The iron part of a two-pole induction rotor is needed for a 12 W shaded-pole pump motor, 20,000 a year.

Everything is measured from the core's front face, on the motor axis. The stator is 40 mm long, lines up with the core and has a 30.7 mm bore. The shaft is 9.02 mm in diameter over the first 12 mm and 8.99 mm beyond; the front length must grip and the rest must slide. An aluminium cage will be cast through the core and needs at least 120 mm² of bars in total, closed off from the air gap so that the metal stays in.

The rotor turns at about 2,670 rpm on two ball bearings and has to start smoothly from any position. The air round it is dry, and the winding beside it may reach 130 °C.

Alternating flux calls for thin sheet, so the core is stamped from 0.5 mm M400-50A and interlocked into a 40 mm stack. Its blank is 30.6 mm across, small enough to come from the scrap of the stator's 30.7 mm bore.

Fifteen round slots of 3.4 mm give 15 × 9.1 = 136 mm² for the bars. They sit on a 12.8 mm radius, which leaves about 1.9 mm of tooth between neighbours.

The slots are closed. During casting 0.8 mm of steel covers them. Grinding the outside to 30 mm thins that to 0.5 mm, so less flux leaks round the bars, and sets the air gap at 0.35 mm.

The stack twists 15° from end to end, against a slot pitch of 24°. Each bar therefore passes a pole's edge gradually, which evens out the torque. The bore is reamed to 9 mm, 0.02 mm tight on the shaft's front land.

The model, in FreeCAD:

```python
"""Rotor core. z runs forward along the motor axis from the back face; the front face, the brief's datum, is at z = STACK_L."""

import FreeCAD as App
import Part
from FreeCAD import Vector

STACK_L = 40
ROTOR_D = 30
BARS = 15
BAR_D = 3.4
BAR_CIRCLE_R = 12.8
SKEW = 15
SHAFT_D = 9


def make_ring(outside, bore, length):
    ring = Part.makeCylinder(outside / 2, length)
    return ring.cut(Part.makeCylinder(bore / 2, length))


def make_bars():
    slot = Part.Wire([Part.makeCircle(BAR_D / 2, Vector(BAR_CIRCLE_R, 0, 0))])
    spine = Part.Wire([Part.makeLine(Vector(0, 0, 0), Vector(0, 0, STACK_L))])
    # the helix turns the slot by SKEW degrees over the stack
    helix = Part.makeHelix(STACK_L * 360 / SKEW, STACK_L, 1)
    sweep = Part.BRepOffsetAPI.MakePipeShell(spine)
    sweep.setAuxiliarySpine(helix, True, 0)
    sweep.add(slot)
    sweep.build()
    sweep.makeSolid()
    bar = sweep.shape()
    return [bar.rotated(Vector(0, 0, 0), Vector(0, 0, 1), 360 * k / BARS) for k in range(BARS)]


stock = 0

core = make_ring(ROTOR_D + 2 * stock, SHAFT_D - stock, STACK_L)
core = core.cut(make_bars())

result = core
Part.show(result)
```
